We set the play of a telescopic boom's sliding pads by packing behind them, and need the packing piece. Each pad is 50 mm along the boom, 80 mm across and 7 mm thick, in a gap of 8.5 mm; we want 0.25 mm of play.

Two M10 screws come through the wall, 27 mm either side of the pad's middle. Each holds a 20 mm square key that stands in a window of the pad. A weld seam, up to 12 mm wide and 2 mm high, may run along the wall under the pad's middle; there the pads at a section's mouth have a groove 16 mm wide and 2.5 mm deep, and behind the pads at a section's tail the seam is dressed flush. A pad presses with up to 21 kN. Rain gets in, and fitters will change the packing as pads wear. There are 16 pads in a boom and 60 booms a year.

A single sheet under the whole pad would ride on the weld seam. So the packing comes in halves, one under each key: 50 × 26 mm, reaching from 14 to 40 mm off the middle. That clears the seam by 8 mm and ends flush with the pad's edge.

The nominal thickness is 8.5 − 7 − 0.25 = 1.25 mm. Other sheet thicknesses with the same outline take up tolerances and wear.

Outside the key windows the pad bears on about 1,790 mm² of the two halves, so 21 kN gives 11.7 MPa, which is nothing for steel. Stainless 304 needs no coating, and a coating would eat into the play. A 10.5 mm hole locates each half on its screw.

The outline is laser cut. Two halves a pad make 1,920 a year, and one program cuts every thickness.

The part in OpenSCAD (millimetres):

```openscad
// Pad shim: one half, drawn about its screw, which stands 27 mm off the pad's middle. x runs along the boom.

$fn = 96;

PAD = [50, 80, 7];
PAD_HOLES = 27;
PAD_SCREW_HOLE = 10.5;
PAD_SHIM_T = 1.25; // one under each key, chosen from 0.75 to 2 for 0.25 of play a side and made up as the pads wear; a pad is changed at 1 of wear

linear_extrude(PAD_SHIM_T)
    difference() {
        square([PAD[0], PAD[1] - 2 * PAD_HOLES], center = true);
        circle(d = PAD_SCREW_HOLE);
    }
```
